- Job: a still tube on a robot's waist axis that keeps nine cables, a bundle about 47 mm across, out of the gear grease.
- Datum: the base's downward seat face; the tube rises from it through a 62 mm fitted bore.
- Fixing points in the base: four M5 on a 78 mm circle. An O-ring in the seat reaches out to 67 mm across.
- Around the tube, a gear with a 66 mm bore spins at up to 980 rpm.
- A 62 mm lip seal turns with the waist at up to 27 rpm; its lip touches 126 mm above the datum. At assembly the tube is pushed up through the seal, which is already in the waist.
- A cable plug turns above, starting at 135 mm.
- A plastic edge bush, pressed 12 mm into the tube's lower mouth, guards the cables and narrows their way to 52 mm. Its flange is 68 mm across.
- 300 a year.

Two things size this tube: a 62 mm seal outside and the cable bundle inside. A 56 mm bore leaves the bundle over 4 mm all round, or 2.5 mm inside the edge bush, and the wall 3 mm thick. The spinning gear clears the outside by 2 mm.

It is turned from hollow C45 bar, a steel that can be induction-hardened where the lip runs. That track is plunge-ground without lead, because a spiral left by the tool would pump grease past the lip.

The end stands 134 mm above the seat, 1 mm short of the turning plug. Its last 5 mm taper to 58.4 mm, so the lip opens gradually as the tube comes up through it, and the cone lies above the lip's working place. A 90 × 6 mm flange covers the O-ring and takes the four screws from below, so the tube can go in last.

The part in CadQuery (millimetres):

```python
"""J1 cable tube. z points up from the flange's lower face, which lies 6 mm below the base's seat face."""

import cadquery as cq

CLEAR = {3: 3.4, 4: 4.5, 5: 5.5, 6: 6.6, 8: 9, 10: 11, 12: 13.5, 16: 18}
LEAD_IN = 0.5
PLAY = 0.04

FLANGE, FLANGE_TOP = 90, 6
TUBE, END = 62 - PLAY, 140
BORE = 56
NOSE, NOSE_LENGTH = 58.4, 5  # the cone leads into the seal's lip

# The half section (radius, z)
J1_TUBE = [
    (FLANGE / 2 - LEAD_IN, 0),
    (FLANGE / 2, LEAD_IN),
    (FLANGE / 2, FLANGE_TOP - LEAD_IN),
    (FLANGE / 2 - LEAD_IN, FLANGE_TOP),
    (TUBE / 2, FLANGE_TOP),
    (TUBE / 2, END - NOSE_LENGTH),
    (NOSE / 2, END),
    (BORE / 2 + LEAD_IN, END),
    (BORE / 2, END - LEAD_IN),
    (BORE / 2, LEAD_IN),
    (BORE / 2 + LEAD_IN, 0),
]

result = (
    cq.Workplane("XZ")
    .polyline(J1_TUBE)
    .close()
    .revolve(360, (0, 0, 0), (0, 1, 0))
    .faces("<Z")
    .workplane(origin=(0, 0, 0))
    .polarArray(78 / 2, 45, 360, 4)
    .hole(CLEAR[5])
)
```
